- One of two trailing wheels of a small toy that rolls on hard indoor floors. This one turns with the axle; its partner at the other end runs free.
- Axle: 2 mm steel, knurled at this end, 7 mm above the floor.
- Datum for widths: the toy's middle plane. The carrier that holds the axle ends at 29.6 mm, and the axle's end lies at 35.2 mm.
- Above, the toy's skirt starts 16.4 mm over the floor.
- Carries up to about 1 N; falls of 0.9 m.
- No bare steel end may show, and the wheel must not come off in a child's fingers.
- 100,000 a year.

The axle's height fixes the diameter at 14 mm. The rest is about holding on to the axle and covering its end.

The bore is blind, 1.95 mm wide and 5.3 mm deep, so the knurled axle is pressed in until it meets the floor. That sets the wheel 0.3 mm clear of the carrier, and 1.3 mm of plastic covers the steel. The hub runs the full 6.6 mm to give the knurl its length.

The tread is only 2.6 mm wide and sits toward the outer end of the hub, 3 mm out from its inner face. This keeps it away from the carrier and widens the toy's stance. Its edges are rounded by 0.7 mm. Behind the rim a 1.8 mm web joins it to the hub.

Polypropylene is cheap, tough in a fall, and gives a little round the knurl instead of cracking. At 1 N it needs no tyre, since this wheel drives nothing.

CAD program (build123d, mm):

```python
"""Rear wheel. Its axis is z; z = 0 is the hub's inner face, 29.9 mm from the toy's middle plane, and z runs outward."""

import math
from build123d import *

REAR_WHEEL_R = 7
REAR_WHEEL_W = 5.6
PRESSED_D = 1.95
REAR_SOCKET = 5.3


def turned(profile, at=(0, 0, 0), axis=(0, 0, 1), radius=0, start=None):
    """A profile of (radius, height) turned about an axis, starting toward start."""
    with BuildPart() as part:
        with BuildSketch(Plane.XZ) as sketch:
            Polygon(*profile, align=None)
            if radius:
                fillet(sketch.vertices().filter_by(lambda v: v.X > 0.01), radius)
        revolve(axis=Axis.Z)
    return Plane(at, x_dir=start or Vector(axis).cross(Vector(0.3, 0.5, 0.8)), z_dir=axis).location * part.part


def socket(mouth, floor, d=PRESSED_D):
    """A blind bore with a lead-in, for a knurled shaft that is pressed in to its floor."""
    r, way = d / 2, math.copysign(1, floor - mouth)
    return turned([(0, mouth - way * 0.1), (r + 0.25, mouth - way * 0.1), (r, mouth + way * 0.2), (r, floor), (0, floor)])


hub = REAR_WHEEL_W + 1
hole = socket(0, REAR_SOCKET)

r, w = REAR_WHEEL_R, REAR_WHEEL_W
with BuildPart() as part:
    with BuildSketch(Plane.XZ) as side:
        Polygon((0, 0), (2.2, 0), (2.3, 3), (r, 3), (r, w), (r - 1.4, w), (r - 1.6, w - 0.8), (2.6, w - 0.8), (2.4, hub), (0, hub), align=None)
        fillet(side.vertices().group_by(Axis.X)[-1], 0.7)
    revolve(axis=Axis.Z)
    add(hole, mode=Mode.SUBTRACT)

result = part.part
```
